A feed lever hangs from the frame of a crimping tool and swings about 14° once a second. It needs a pivot. Distances run along the pivot axis from the front face of the lever's hub.

- Hub: 12 mm bore, 19 mm long; it must swing freely with little end play.
- Frame ear directly behind the hub: 10 mm thick, with an 8.1 mm hole; 20 mm free behind it.
- An arm passes 3 mm in front of the hub.
- Below the axis, the lever stands proud of the hub face from 9.1 mm outwards.
- A claw 108 mm below the axis may wander no more than 0.2 mm either way along the axis direction through tilt.
- Load about 100 N across the axis; hand-greased each shift.
- The lever must come off for service with common spanners.

1,000 are wanted each year.

Tilt decides the fit. With an 11.97 mm journal in the 12 mm bore, the claw wanders 0.03 / 19 × 108 = 0.17 mm either way, inside the limit. The journal must stay that size, so the bolt is turned from 42CrMo4, nitrided on head and journal, and ground.

The journal is 19.1 mm long and ends in a shoulder that clamps against the ear. The nut can be tightened fully and the hub keeps 0.1 mm of end play.

The head has only 3 mm of room, so it is 2.5 mm thick and stays 0.4 mm clear of the passing arm. At 17.5 mm across it fits inside the lever's step. Two flats, 16 mm apart, take a spanner.

Behind the shoulder an 8 mm shank passes through the ear and stands out 11.9 mm, enough for a self-locking M8 nut.

CAD program (build123d, mm):

```python
"""Pivot bolt.

z = 0 is the underside of the head, 0.1 mm in front of the hub's front face; z rises towards the nut.
HUB_Y, EAR_Y and PIVOT_Y (front of hub, front of ear, underside of head) count from a plane 31 mm in front of the hub.
"""

from build123d import *

FINE = 0.03
EDGE = 0.5
EAR_Y = 50
HUB_Y = 31
PIVOT_D = 12
PIVOT_HEAD_D = 17.5
PIVOT_HEAD_H = 2.5
PIVOT_FLATS = 16
PIVOT_THREAD = 8
PIVOT_L = 41
PIVOT_Y = HUB_Y - 0.1


def outline(points):
    """A polygon; the third number of a corner is its radius."""
    with BuildSketch() as sketch:
        Polygon(*[p[:2] for p in points], align=None)
        for x, y, radius in (p for p in points if len(p) == 3):
            fillet(sketch.vertices().sort_by_distance((x, y))[0], radius)
    return sketch.sketch


def centred(width):
    return -width / 2, width / 2


def block(x, y, z, mode=Mode.ADD):
    with Locations((x[0], y[0], z[0])):
        Box(x[1] - x[0], y[1] - y[0], z[1] - z[0], align=Align.MIN, mode=mode)


def turned(profile, mode=Mode.ADD):
    """Revolves (diameter, z) points about the z axis."""
    points = [(0, profile[0][1]), *[(d / 2, z) for d, z in profile if d], (0, profile[-1][1])]
    with BuildPart() as body:
        revolve(Plane.XZ * outline(points), Axis.Z)
    add(body.part, mode=mode)


def pivot_profile(stock=0):
    journal, shank, shoulder = PIVOT_D - FINE + stock, PIVOT_THREAD, EAR_Y - PIVOT_Y
    return [(PIVOT_HEAD_D - 2 * EDGE, -PIVOT_HEAD_H), (PIVOT_HEAD_D, EDGE - PIVOT_HEAD_H), (PIVOT_HEAD_D, 0), (journal, 0),
            (journal, shoulder), (shank, shoulder), (shank, PIVOT_L - 1), (shank - 2, PIVOT_L)]


with BuildPart() as bolt:
    turned(pivot_profile())
    block(centred(PIVOT_FLATS), centred(PIVOT_HEAD_D + 1), (-PIVOT_HEAD_H, PIVOT_L), Mode.INTERSECT)

result = bolt.part
```
